- Job: carries the bracket by which a travelling carriage tows its energy chain.
- Datum: the carriage's top plate, 39.5 mm steel, at the post's own axis.
- The bracket is a flat plate whose underside lies 226 mm above the datum. It reaches 380 mm sideways to the chain.
- The heads of the carriage's screws begin 61 mm from the axis, and a driver must reach them.
- Load: up to 500 N along the travel, both ways, acting at the chain.
- Indoors; painted with the carriage. 20 needed a year.

The chain pulls 380 mm to the side, so this post is twisted more than it is bent: 500 N × 0.38 m = 190 N m of torsion against 500 N × 0.226 m = 113 N m of bending.

A closed section suits that. Square tube 60 × 60 × 4 mm in S235 sees 190,000 / (2 × 56² × 4) = 8 MPa in shear and about 7 MPa in bending.

Its side faces lie 30 mm from the axis, which leaves 31 mm to the nearest screw head for the weld and a driver. The tube is sawn square at both ends to 226 mm and welded to the top plate and the bracket. It needs no holes.

CAD program (build123d, mm):

```python
"""Tow post."""

import math
from collections import namedtuple
from functools import cache
from build123d import *

GRIND = 0.5  # stock on plates that are ground flat
EDGE_BREAK = 0.5
BED_T = 4.5
BEAM_Z = 2440
BEAM_H = 270
BEAM_TOP = BEAM_Z + BEAM_H
BAR_T = 20
RAIL_Z = BEAM_TOP + BAR_T + BED_T
BLOCK_H = 60
CHAIN_H = 70
CHAIN_R = 200
TROUGH_Z = 2580
TROUGH_T = 2
SADDLE_T = 40 - GRIND
SADDLE_Z = RAIL_Z + BLOCK_H
SADDLE_TOP = SADDLE_Z + SADDLE_T
LEAD_IN = 0.5
THREADS = {3: (0.5, 3.4, 5.5, 2.5, 6.5), 4: (0.7, 4.5, 7, 3, 8), 5: (0.8, 5.5, 8.5, 4, 10), 6: (1, 6.6, 10, 5, 11),
           8: (1.25, 9, 13, 6, 15), 10: (1.5, 11, 16, 8, 18), 12: (1.75, 13.5, 18, 10, 20), 16: (2, 17.5, 24, 14, 26),
           20: (2.5, 22, 30, 17, 33), 24: (3, 26, 36, 19, 40)}
FINE_THREADS = {18: (1,), 30: (1,)}  # M18 x 1 and M30 x 1, pitch only
THREADS |= FINE_THREADS


def cutter(cut):
    """The room that one hole of a feature takes; it is drilled three pitches deeper than it is tapped, and 3 deeper than it is reamed."""
    r, point = cut.d / 2, math.tan(math.radians(31))
    if cut.kind in ("tap", "ream"):
        core, deep = pilot_drill(cut) / 2, cut.depth + 3 * (THREADS[cut.d][0] if cut.kind == "tap" else 1)
        return turned([(0, cut.above), (r, cut.above), (r, -cut.depth), (core, -cut.depth), (core, -deep), (0, -deep - core * point * (cut.d < 25))])
    if cut.kind == "drill":
        return turned([(0, cut.above), (r, cut.above), (r, -cut.depth), (0, -cut.depth - r * point)])
    if cut.kind == "chamfer":
        return turned([(0, 0), (r + LEAD_IN, 0), (r, -LEAD_IN), (0, -LEAD_IN)])
    if cut.kind == "seat":
        return turned([(0, cut.above), (r + LEAD_IN + cut.above, cut.above), (r, -LEAD_IN), (r, -cut.depth), (0, -cut.depth)])
    with BuildPart() as tool:
        with BuildSketch(Plane.XY.offset(-cut.depth)):
            SlotCenterToCenter(cut.run, cut.d) if cut.run else Circle(r)
        extrude(amount=cut.depth + cut.above)
    return tool.part


def pilot_drill(cut):
    """The drill that goes before a tap or a reamer."""
    return round(cut.d - (THREADS[cut.d][0] if cut.kind == "tap" else 0 if cut.kind != "ream" else 0.2 if cut.d < 13 else 0.5), 2)


def machine(cuts):
    for cut in cuts:
        tool = cutter(cut)
        add([cut.at * Pos(x, y) * tool for x, y in cut.spots], mode=Mode.SUBTRACT)


def turned(profile, cuts=()):
    """A body of revolution about z through (r, z) corners; a third number rounds that corner."""
    with BuildPart() as part:
        with BuildSketch(Plane.XZ) as sketch:
            Polygon(*[p[:2] for p in profile], align=None)
            for r, z, radius in (p for p in profile if len(p) == 3):
                fillet(sketch.vertices().sort_by_distance((r, z, 0))[0], radius)
        revolve(axis=Axis.Z)
        machine(cuts)
    return part.part


def break_edges(part, across=Axis.Z):
    """Chamfers a plate's cut edges on both sides."""
    levels = part.edges().group_by(across)
    chamfer(levels[0] + levels[-1], EDGE_BREAK)


Bar = namedtuple("Bar", "w h wall length mitre", defaults=(0,))


def sawn(bar, cuts=(), dressed=False):
    """A length of flat bar or hollow section along z; the far end may be mitred."""
    with BuildPart() as part:
        with BuildSketch():
            if bar.wall:
                RectangleRounded(bar.w, bar.h, 2 * bar.wall)
                RectangleRounded(bar.w - 2 * bar.wall, bar.h - 2 * bar.wall, bar.wall, mode=Mode.SUBTRACT)
            else:
                Rectangle(bar.w, bar.h)
        extrude(amount=bar.length + bar.w * bool(bar.mitre))
        if bar.mitre:
            split(bisect_by=Plane(Pos(0, 0, bar.length) * Rot(0, -bar.mitre, 0)), keep=Keep.BOTTOM)
        if dressed:
            break_edges(part)
        machine(cuts)
    return part.part


CHAIN_Z = TROUGH_Z + TROUGH_T + CHAIN_H / 2
END_LINK_T, END_LINK_Z = 8, CHAIN_Z + 2 * CHAIN_R + CHAIN_H / 2 + 0.2
TOW_Z = END_LINK_Z + END_LINK_T
TOW_POST = Bar(60, 60, 4, TOW_Z - SADDLE_TOP)


@cache
def make_tow_post():
    return sawn(TOW_POST)


result = make_tow_post()
```
